The bared cores in a charging connector need a dry room, though the handle around them may fill with rain. Seal from the nose to the lead's jacket.

Distances run back from the end of the nose's spigot, which is 54 mm across and reaches 10.5 mm forward. The 14 mm jacket starts at 43 mm. When the two handle shells close, their ribs form rings: one of 57.4 mm bore at −4 mm, one of 17.4 mm at 50 mm, and another in front of the first, at −9.3 mm. The ribs are 1.6 mm thick where the shells meet and up to 2.3 mm at the wall. Screw bosses 9 mm across cross the handle 8 mm behind the spigot, 27.5 mm above and below the axis. The handle's room is 62 mm across at the spigot. Temperatures run from −25 to +50 °C, and the part is threaded on the lead before the cores are crimped. Yearly need: 30,000.

Two round seats of very different size, with nothing to seal between them, call for a funnel: a cuff 8 mm long at each end and a cone from one to the other. EPDM stretches over the spigot and stands weather and frost.

The handle's ribs do the clamping. Each cuff is 2.2 mm thick and the rib leaves 1.7 mm, a squeeze of about 23% before the shells yield. To keep them from yielding, the screws should stand close behind the front rib. Two flats, 22.5 mm from the axis, let their bosses pass beside the cone.

A bead 1.3 mm high at the front edge lies between two ribs, so the cuff cannot creep off the spigot. The sleeve is pressed over a conical core and parted at its ends, which keeps flash off the sealing faces.

The model, in CadQuery:

```python
"""Sealing sleeve. Seals the room round the bared cores, from the nose's spigot to the lead's jacket.

Z points forward, and the spigot's end lies at Z = -52: a place d behind it is at Z = -52 - d.
"""

import cadquery as cq

LEAD_D = 14
SPIGOT_R = 27
SPIGOT_END = -52
SLEEVE_T = 2
CUFF_L = 8
NECK_Z = -98
SLEEVE_FLAT, FLAT_Z = 22.5, -54.5  # two flats let the handle's front screws stand close behind the cuff


def turned(*points):
    return cq.Workplane("XZ").polyline(points).close().revolve(360, (0, 0, 0), (0, 1, 0))


def flatted(profile, wall):
    flats = (
        cq.Workplane("XY", origin=(0, 0, FLAT_Z + wall - 20))
        .pushPoints([(0, side * (SLEEVE_FLAT - wall + 5)) for side in (-1, 1)])
        .box(2 * SPIGOT_R, 10, 40)
    )
    return turned((0, profile[0][1]), *profile, (0, profile[-1][1])).cut(flats)


inside = [(SPIGOT_R, SPIGOT_END + CUFF_L), (SPIGOT_R, SPIGOT_END - 1), (LEAD_D / 2 + 2, NECK_Z + 2), (LEAD_D / 2, NECK_Z), (LEAD_D / 2, NECK_Z - CUFF_L)]
bead = [(SPIGOT_R + r, SPIGOT_END + CUFF_L - z) for r, z in ((0, 2.8), (1.3, 2.8), (1.3, 0))]  # lies between two ribs of the handle
outside, bore = [(r + SLEEVE_T, z) for r, z in inside[:0:-1] + bead], [(r - 0.2, z) for r, z in inside]
sleeve = flatted(outside, 0).cut(flatted(bore, SLEEVE_T))

result = sleeve
```
